In the gearbox of a toy-sized drive, this gear runs free on a fixed 1.5 mm steel pin, slows the gear before it by 2 and is slowed by 4 in the next step. Heights count from the case's seam: the thrust face below it, about 4.2 mm across, is at 2.75 mm and the case wall above it at 8.2 mm; on an axis 11.25 mm away, a 15-tooth gear (module 0.5, shift +0.2) reaches up to 5 mm, and a 36-tooth gear (shift -0.35) lies from 5.3 to 7.7 mm, while the motor's pinion, up to 2.6 mm high, comes within 5.25 mm of the pin. Stall puts 12 N on the slower mesh; normal speed is 800 rpm, with grease, and 8,000 are made a year.

The ratios fix a 30-tooth wheel and a 9-tooth pinion. I mould both as one piece in acetal, which runs on a steel pin with a little grease.

The wheel fits a narrow slot. It lies from 3.2 to 4.8 mm, 0.6 mm above the motor's pinion and 0.5 mm below the 36-tooth gear. A 9 mm hub, 0.3 mm high, ends 0.15 mm above the thrust face. When the gear sinks onto that face, the hub still keeps 0.45 mm of the lower gap.

Nine teeth would be badly undercut, so they are shifted by +0.35 and their tips shortened. The root still leaves 0.95 mm of wall round the 1.7 mm bore. With a form factor of about 0.3, the tooth stress at stall is 12 / (2.4 x 0.5 x 0.3) = 33 MPa, bearable for short stalls. This is the most heavily loaded mesh, so it is the one to test for life.

The part in CadQuery (millimetres):

```python
"""Third gear."""

from math import acos, cos, pi, radians, sin, tan
import cadquery as cq

FRAME_GAP = 19
CASE_H = FRAME_GAP / 2
CASE_FLOOR = 1.3
ROOM_H = CASE_H - CASE_FLOOR
MODULE, PRESSURE, BACKLASH, RUN = 0.5, 20, 0.06, 0.2
LARGE_TEETH = 30
LAST_TEETH = 9
SHIFT, LAST_SHIFT = 0.2, 0.35
GEAR_PIN_D = 1.5
END_PLAY = 0.15
STACK = ROOM_H - END_PLAY
THIRD_FOOT = 2.9
THIRD_WHEEL = (3.2, 4.8)
THIRD_HUB_D = 9


def polar(r, angle):
    return r * cos(angle), r * sin(angle)


def gear_outline(plane, teeth, shift=0):
    """Involute teeth, the first on +x."""
    alpha, pitch_r = radians(PRESSURE), MODULE * teeth / 2
    base, root, tip = pitch_r * cos(alpha), pitch_r + MODULE * (shift - 1.25), pitch_r + MODULE * (shift + (0.85 if teeth < 12 else 1))
    involute = lambda a: tan(a) - a
    half = lambda r: (MODULE * (pi / 2 + 2 * shift * tan(alpha)) - BACKLASH) / (2 * pitch_r) + involute(alpha) - involute(acos(min(base / r, 1)))
    radii = (root, (max(root, base) + tip) / 2, tip)
    outline = plane.moveTo(*polar(root, -half(root)))
    for k in range(teeth):
        a = 2 * pi * k / teeth
        rise, fall = [polar(r, a - half(r)) for r in radii], [polar(r, a + half(r)) for r in radii[::-1]]
        if k:
            outline = outline.lineTo(*rise[0])
        outline = outline.threePointArc(*rise[1:]).lineTo(*fall[0]).threePointArc(*fall[1:])
    return outline.close()


def teeth_between(teeth, shift, low, high):
    return gear_outline(cq.Workplane("XY", origin=(0, 0, low)), teeth, shift).extrude(high - low)


def post(d, low, high):
    """A round from low to high, d across."""
    return cq.Workplane("XY", origin=(0, 0, low)).circle(d / 2).extrude(high - low)


result = (
    teeth_between(LARGE_TEETH, -SHIFT, *THIRD_WHEEL)
    .union(teeth_between(LAST_TEETH, LAST_SHIFT, THIRD_WHEEL[1], STACK))
    .union(post(THIRD_HUB_D, THIRD_FOOT, THIRD_WHEEL[0]))  # keeps the wheel off the motor's pinion
    .cut(post(GEAR_PIN_D + RUN, -STACK, STACK))
)
```
